A contactor has a small control switch that is closed at rest and opens when the contactor pulls in. This part is one of its two fixed sides. Sizes are in mm from its terminal screw towards the break, and up from the plastic floor.

- An M3 screw clamps it to the floor, together with a control lead's fork.
- A silver nickel tip, 3 across and 0.8 high, is joined to it at 13.5 and faces the floor. The moving tip meets it from below at height 10.7, with 0.6 N.
- The moving bridge reaches to 11 and sinks 7.7 as it opens. Its carrier passes at 19.
- A cover wall crosses between 3.25 and 4.75, and ends at height 2.5.
- The channel is 8 wide.
- 120 V; 0.17 A, and about 2.1 A for a moment.
- Dry enclosure, 40 °C outside it.
- 80,000 a year.

The screw sits on the floor and the tip has to hang above the bridge, so the strip is cranked twice.

- **Foot.** It stays flat under the cover's wall, with 1.5 of air above it. The pad, 7.4 wide, can't turn far in the 8 channel.
- **Upright.** It stands between 8 and 9 from the screw, which leaves 2 to the end of the sinking bridge.
- **Upper leg.** Its underside is at 11.5, so a 0.8 tip ends at the required 10.7. The leg ends at 16, which is 1 beyond the tip and 3 short of the carrier.
- **Section, 5 x 1.** At 2.1 A this is 0.4 A/mm². The contact force bends the foot most where the pad narrows: 0.6 x 9.5 / (5 x 1² / 6) = 7 MPa, so the tip stays in place.

Brass strip is blanked and bent on a multi-slide, with one inside radius of 1. The tip is brazed on, and silver plating follows.

CAD program (CadQuery, mm):

```python
"""Aux contact."""

import cadquery as cq

SHEET = 1  # also the inside radius of every bend
BEND = 2 * SHEET
WALL = 2.5
AUX_W = 8
AUX_SCREW_Y = 24.5
PLAY = 0.3
FLOOR_Z = 66
DECK_Z = FLOOR_Z + WALL
M3_HOLE = 3.2
AUX_STRIP_W = 5
AUX_TIP_Y = 11
AUX_RISE_Y = 17.5
AUX_Z = 80

rise, foot = AUX_Z - DECK_Z, AUX_SCREW_Y - AUX_RISE_Y
tip = AUX_SCREW_Y - AUX_TIP_Y + AUX_STRIP_W / 2

plate = (
    cq.Workplane("XY")
    .box(AUX_W - 2 * PLAY, AUX_W, SHEET, centered=(True, True, False))
    .edges("|Z")
    .fillet(1)
)

strip = (
    cq.Workplane("YZ")
    .moveTo(0, 0)
    .lineTo(-foot, 0)
    .tangentArcPoint((-BEND, BEND))
    .lineTo(-foot - BEND, rise - SHEET)
    .tangentArcPoint((-SHEET, SHEET))
    .lineTo(-tip, rise)
    .lineTo(-tip, rise + SHEET)
    .lineTo(-foot - SHEET - BEND, rise + SHEET)
    .tangentArcPoint((BEND, -BEND))
    .lineTo(-foot - SHEET, BEND)
    .tangentArcPoint((SHEET, -SHEET))
    .lineTo(0, SHEET)
    .close()
    .extrude(AUX_STRIP_W / 2, both=True)
)

screw_hole = cq.Workplane("XY").circle(M3_HOLE / 2).extrude(SHEET)

result = plate.union(strip).cut(screw_hole)
```
